- Job: the base of a liquid dispenser at the rear of a robot. It houses the controller board and keeps spills from the deck, at z 61.5, away from it.
- Datum: left front outside corner of the covers, on the base plate; x right, y back, z up.
- Covers: 1.5 mm sheet, 623 x 120 mm outside. They reach down to z 85, and the left one's top bends begin at z 97. M3 screws at z 90: front x 42, 181, 258, 419, 587; back x 112, 258, 587.
- M4 pump posts, screwed into the base plate: (287, 15), (287, 52), (357, 38).
- M3 board posts, likewise: (391, 15), (508, 15), (603, 15), (391, 105), (497, 105), (603, 105).
- Cable grommets for 30 mm holes at z 30: front x 530; right end y 35.
- Back sockets at z 55: M20 at x 457, M12 at x 567.
- Load: 40 N of covers and bottles.
- 60 a year.

The dispenser needs a trough that also carries its covers. One blank of 1.5 mm DC01, laser cut and folded up on four sides, does both without a mould, once its corners are sealed. DC01 takes the tight 1.5 mm inside bends, and paint protects it.

The trough is 619.4 x 117 mm. The covers fit against its front and back and have 0.3 mm of play at each end. Its walls are 96 mm high, so they stand 34.5 mm above the deck, overlap the covers by 11 mm and end 1 mm below the left cover's bends.

The sheet would give an M3 screw only three turns of thread. The eight cover screws therefore get 4.2 mm holes for pressed-in nuts.

The floor has plain clearance holes. The studs of the pump and board posts pass through them into the base plate and clamp the plinth, so it needs no screws of its own.

The cable holes begin 15 mm above the base plate, clear of the bend and of any liquid lying there.

Folding alone doesn't make the trough tight. It leaves each corner with a slit of 0.2 mm up its whole height and a hole about 2 mm wide at its foot, only 1.5 mm above the base plate, where spills would run in under the board. After painting, all four corners therefore get a bead of silicone sealant, about 5 mm wide, from floor to rim, pressed well into the hole. It is laid on the inside, as the covers leave no room for it outside, and is of the neutral-cure kind, which gives off no acid that could corrode the board.

CAD program (build123d, mm):

```python
"""Plinth. x, y and z run as in the brief, whose datum lies at (-127, 320, 0) here."""

import math
from build123d import *

UP = (0, 0, 1)
DOWN = (0, 0, -1)
EAST = (1, 0, 0)
NORTH = (0, 1, 0)
SOUTH = (0, -1, 0)
LOW, CUT = (Align.CENTER, Align.CENTER, Align.MIN), Mode.SUBTRACT
CLEAR = {2: 2.4, 3: 3.4, 4: 4.5, 5: 5.5, 6: 6.6}  # clearance holes; a tapped hole has the screw's size


def grid(dx, dy, x=0, y=0):
    return [(x + i * dx, y + j * dy) for i in (-1, 1) for j in (-1, 1)]


def rectangle(x0, x1, y0, y1):
    return [(x0, y0), (x1, y0), (x1, y1), (x0, y1)]


def level(z, places, x=0, y=0):
    return [(x + u, y + v, z) for u, v in places]


FOOT_H = 25
BASE_T = 10
SHEET = 1.5
BASE = FOOT_H + BASE_T
REAR = 440
BAY_X = 497
BOX_Y = 320
PLINTH_X = -127
TOWER_X = 403
WORLD = Location()
BOX_X = (95, BAY_X - 1)
PLINTH_TOP = 131
BOX_SCREW_Z = 125
PLINTH_FRONT, PLINTH_BACK = (-85, 54, 131, 292, 460), (-15, 131, 460)
PUMP_AT = (190, 313)
PUMP = Pos(*PUMP_AT)
SHELF_POSTS = [(-30, 22), (-30, 59), (40, 45)]
BOARD_AT = (370, 380)
BOARD_HOLES = grid(106, 45) + [(11, -45), (0, 45)]
CABLE_WAY = 30
CLINCH_HOLE = 4.2
SOCKETS = [((330, REAR - SHEET, 90), 20), ((440, REAR - SHEET, 90), 12)]  # place and thread: USB, and the loop of door switch and emergency stop


def spots(frame, points, way=UP):
    return [frame * Plane(p, z_dir=way).location for p in points]


def plan(frames, places):
    return [tuple((frame * Pos(*p)).position)[:2] for frame in frames for p in places]


def block(x0, x1, y0, y1, z0, z1, mode=Mode.ADD):
    with Locations((x0, y0, z0)):
        Box(x1 - x0, y1 - y0, z1 - z0, align=Align.MIN, mode=mode)


def studs(points, d, height, way=UP, mode=Mode.ADD):
    with Locations(*spots(WORLD, points, way)):
        Cylinder(d / 2, height, align=LOW, mode=mode)


def holes(points, d, depth, way=UP):
    studs(points, d, depth, -Vector(way), CUT)


def pan(outline, drops, t=SHEET):
    """Sheet with its outer face on z = 0 and a flange of that drop folded down from each edge; the outline runs anticlockwise."""
    corners = [Vector(p) for p in outline]
    along = [(b - a).normalized() for a, b in zip(corners, corners[1:] + corners[:1])]
    inset = [2 * t * bool(drop) for drop in drops]
    flat = [p + (along[k] * inset[k - 1] - along[k - 1] * inset[k]) / along[k - 1].cross(along[k]).Z for k, p in enumerate(corners)]
    lap = [(t * math.tan(math.radians(along[k - 1].get_angle(along[k])) / 2) - 0.15) * bool(drops[k - 1] and drops[k]) for k in range(len(drops))]
    with BuildPart() as part:
        with BuildSketch():
            Polygon(*flat, align=None)
        extrude(amount=t, dir=DOWN)
        for k, drop in enumerate(drops):
            if drop:
                nxt = (k + 1) % len(drops)
                edge, length = Plane(flat[k], x_dir=along[k].cross(Vector(UP)), z_dir=-along[k]), (flat[nxt] - flat[k]).length
                with BuildSketch(edge):
                    with BuildLine():
                        RadiusArc((0, 0), (2 * t, -2 * t), 2 * t)
                        Polyline((2 * t, -2 * t), (2 * t, -drop), (t, -drop), (t, -2 * t))
                        RadiusArc((t, -2 * t), (0, -t), -t)
                        Line((0, -t), (0, 0))
                    make_face()
                extrude(amount=length, dir=along[k])
                with Locations(edge):
                    block(t, 2 * t, -drop, -2 * t - 0.5, -length - lap[nxt], lap[k])
    return part.part


CABLE_WAYS = [((TOWER_X, BOX_Y + SHEET, 65), SOUTH), ((BOX_X[1] - SHEET - 0.3, 355, 65), EAST)]

x0, x1, y0, y1, wall = PLINTH_X + SHEET, BOX_X[1] - SHEET - 0.3, BOX_Y + SHEET, REAR - SHEET, PLINTH_TOP - BASE
with BuildPart() as part:
    add(Rot(180, 0, 0) * pan(rectangle(x0 + 0.3, x1, -y1, -y0), [wall] * 4))  # its open corners are sealed inside after painting
    holes(level(SHEET, plan([PUMP], SHELF_POSTS)), CLEAR[4], SHEET)
    holes(level(SHEET, BOARD_HOLES, *BOARD_AT), CLEAR[3], SHEET)
    holes([(x, y0, BOX_SCREW_Z - BASE) for x in PLINTH_FRONT], CLINCH_HOLE, SHEET, SOUTH)
    holes([(x, y1, BOX_SCREW_Z - BASE) for x in PLINTH_BACK], CLINCH_HOLE, SHEET, NORTH)
    for point, way in CABLE_WAYS:
        holes([Vector(point) - Vector(0, 0, BASE)], CABLE_WAY, SHEET, way)
    for point, d in SOCKETS:
        holes([Vector(point) - Vector(0, 0, BASE)], d + 0.4, SHEET, NORTH)

result = part.part
```
